- Two small servo motors in a robot's forearm drive the wrist through long toothed belts. Each needs a mount that lets its belt be tensioned.
- Datum: motor axis on the motor's flange face; u along the forearm, v up.
- Motor: 40 mm square, pilot 30 × 3 mm, four 4.5 mm holes on a 46 mm circle at 45°, reached from behind; up to 0.8 kg, its centre about 60 mm behind the flange.
- Forearm: one milled pad, level with the flange face, u −25 to 22 and v −52 to −29. There is no support above it. Past u −25 and below v −52 the casting stands 3 mm proud, and beside one of the motors a cast boss reaches u −24.2 at v −15.
- The belt runs 17.5 mm in front of the flange face and leaves within 22° of u. Working pull at the motor's peak: up to 90 N.
- 3,000 a year.

All support lies below the motor, so the plate hangs it from its lower edge. It measures 44 × 71 mm, laser-cut from 4 mm S235. It lies in front of the flange, with a 30.4 mm hole for the pilot and four M4 threads, because the motor's screws come from behind.

Two M4 screws through slots at v −41, 24 mm apart, clamp it to the pad. The slots run along u and allow 2 mm each way. Since the belt leaves within 22° of that line, at least 1.8 mm of it counts as change of centre distance. At one end of the travel the plate's edge reaches u 24, 2 mm past the pad, but both screws still clamp over the pad. At the other end it reaches u −24, 1 mm short of the raised casting and 0.2 mm short of the boss, where the casting's scatter may cost some tenths of the travel.

The free strip between pad and motor bends. Weight and belt pull together make at most 0.8 × 9.81 × 60 + 90 × 17.5 ≈ 2,050 N mm, and 2,050 / (44 × 4² / 6) = 17 MPa before belt tension is added. Steel of 4 mm is ample. Tumbling and zinc finish it.

The model, in CadQuery:

```python
"""Wrist motor plate."""

import cadquery as cq

CLEAR = {3: 3.4, 4: 4.5, 5: 5.5, 6: 6.6, 8: 9, 10: 11, 12: 13.5, 16: 18}

SERVO_5 = dict(pilot=30, pcd=46, m=4)
WRIST_PLATE_T, WRIST_SLOTS = 4, [(-12, -41), (12, -41)]

plate = (
    cq.Workplane("XY")
    .center(0, (22 - 49) / 2)
    .rect(44, 22 + 49)
    .extrude(WRIST_PLATE_T)
    .edges("|Z")
    .fillet(4)
    .faces(">Z")
    .workplane(origin=(0, 0, 0))
    .hole(SERVO_5["pilot"] + 0.4)
    .faces(">Z")
    .workplane(origin=(0, 0, 0))
    .polarArray(SERVO_5["pcd"] / 2, 45, 360, 4)
    .hole(SERVO_5["m"])
    .faces(">Z")
    .workplane(origin=(0, 0, 0))
    .pushPoints(WRIST_SLOTS)
    .slot2D(4 + CLEAR[4], CLEAR[4])
    .cutThruAll()
)

result = plate
```
